- Motor-side pulley for the last wrist axis of a welding robot.
- Motor shaft: Ø8, 12 long from its shoulder, 3 mm key, M3 thread in the end. Rated 0.32 N·m, three times that at peak.
- Belt: HTD 5M, 9 wide. The driven pulley has 20 teeth and sits about 345 mm away; the motor can shift 2 mm to tension it.
- The driven shaft turns at up to 5,320 rpm; the motor should stay below 4,000 rpm.
- The belt must not run off to either side.
- Runs dry under a sealed cover.
- Quantity: 300 a year.

To keep the motor under 4,000 rpm I need at least 5,320 / 4,000 × 20 = 27 teeth. I take 30: the motor then peaks at 3,550 rpm, and at 345 mm centres the belt comes out at 815 mm, a whole number of teeth.

The belt pulls only about 0.96 / 0.024 = 40 N at peak, so 6061-T6 aluminium is strong enough and adds little inertia. The blank is turned, the true HTD grooves are milled, and the keyway is broached.

One flange, Ø52 × 1.5, is part of the pulley. The other side stays open, so the grooves can be milled in from that end; a separate washer under the shaft's end screw closes it. The toothed face is 11 wide for the 9 mm belt. At 12.5 overall the pulley stands 0.5 past the shaft's end, so that washer clamps the pulley and not the shaft.

The part in FreeCAD (millimetres):

```python
"""Twist motor pulley."""

import math
import FreeCAD as App
import Part
from FreeCAD import Vector

KEY = {8: (3, 1.4), 11: (4, 1.8), 14: (5, 2.3), 19: (6, 2.8), 22: (6, 2.8), 35: (10, 3.3)}  # DIN 6885: width, depth in the hub


def polar(r, angle):
    return Vector(r * math.cos(math.radians(angle)), r * math.sin(math.radians(angle)), 0)


BELT_PITCH = 5
PITCH_LINE = 0.57
GROOVE_DEPTH, GROOVE_R, GROOVE_FLANK, GROOVE_TIP = 2.2, 1.65, 6, 0.5  # HTD 5M pulley: round bottom, flanks that lean out, round tips
PULLEY_FLANGE = 1.5
PULLEY_WIDTH = 12.5
TWIST_MOTOR_TEETH = 30


def pulley_r(teeth):
    return teeth * BELT_PITCH / math.tau - PITCH_LINE


def groove_side(teeth):
    """The +y side of the groove on +x: the centres of its bottom and tip, and the places where bottom, flank, tip and rim meet."""
    r, out, along = pulley_r(teeth), polar(1, 90 + GROOVE_FLANK), polar(1, GROOVE_FLANK)
    bottom = Vector(r - GROOVE_DEPTH + GROOVE_R, 0, 0)
    beside = bottom + out * (GROOVE_R + GROOVE_TIP)
    tip = beside + along * (math.sqrt((r - GROOVE_TIP) ** 2 - beside.dot(out) ** 2) - beside.dot(along))
    return bottom, tip, bottom + out * GROOVE_R, tip - out * GROOVE_TIP, tip * (r / tip.Length)


def keyway(d, start, end):
    width, depth = KEY[d]
    return Part.makeBox(d / 2 + depth, width, end - start, Vector(0, -width / 2, start))


def toothed_face(teeth):
    r, (bottom, tip, foot, knee, rim) = pulley_r(teeth), groove_side(teeth)
    middle = knee + rim - tip * 2
    crest = tip + middle * (GROOVE_TIP / middle.Length)
    foot_2, knee_2, crest_2, rim_2 = (Vector(p.x, -p.y, 0) for p in (foot, knee, crest, rim))
    next_rim = App.Rotation(Vector(0, 0, 1), 360 / teeth).multVec(rim_2)
    tooth = [
        Part.Arc(rim_2, crest_2, knee_2).toShape(),
        Part.LineSegment(knee_2, foot_2).toShape(),
        Part.Arc(foot_2, Vector(bottom.x - GROOVE_R, 0, 0), foot).toShape(),
        Part.LineSegment(foot, knee).toShape(),
        Part.Arc(knee, crest, rim).toShape(),
        Part.Arc(rim, polar(r, 180 / teeth), next_rim).toShape(),
    ]
    return Part.Face(Part.Wire([edge.rotated(Vector(0, 0, 0), Vector(0, 0, 1), k * 360 / teeth)
                                for k in range(teeth) for edge in tooth]))


teeth = TWIST_MOTOR_TEETH
bore = 8

flange = Part.makeCylinder(math.ceil(pulley_r(teeth)) + 2, PULLEY_FLANGE)
toothed = toothed_face(teeth).translated(Vector(0, 0, PULLEY_FLANGE)).extrude(Vector(0, 0, PULLEY_WIDTH - PULLEY_FLANGE))
wheel = flange.fuse(toothed).removeSplitter()

profile = [(0, 0), (bore / 2 + 0.3, 0), (bore / 2, 0.3), (bore / 2, PULLEY_WIDTH - 0.3), (bore / 2 + 0.3, PULLEY_WIDTH), (0, PULLEY_WIDTH), (0, 0)]
half_section = Part.Face(Part.makePolygon([Vector(x, 0, z) for x, z in profile]))
wheel = wheel.cut(half_section.revolve(Vector(0, 0, 0), Vector(0, 0, 1), 360))
wheel = wheel.cut(keyway(bore, 0, PULLEY_WIDTH))

result = wheel.removeSplitter()
Part.show(result)
```
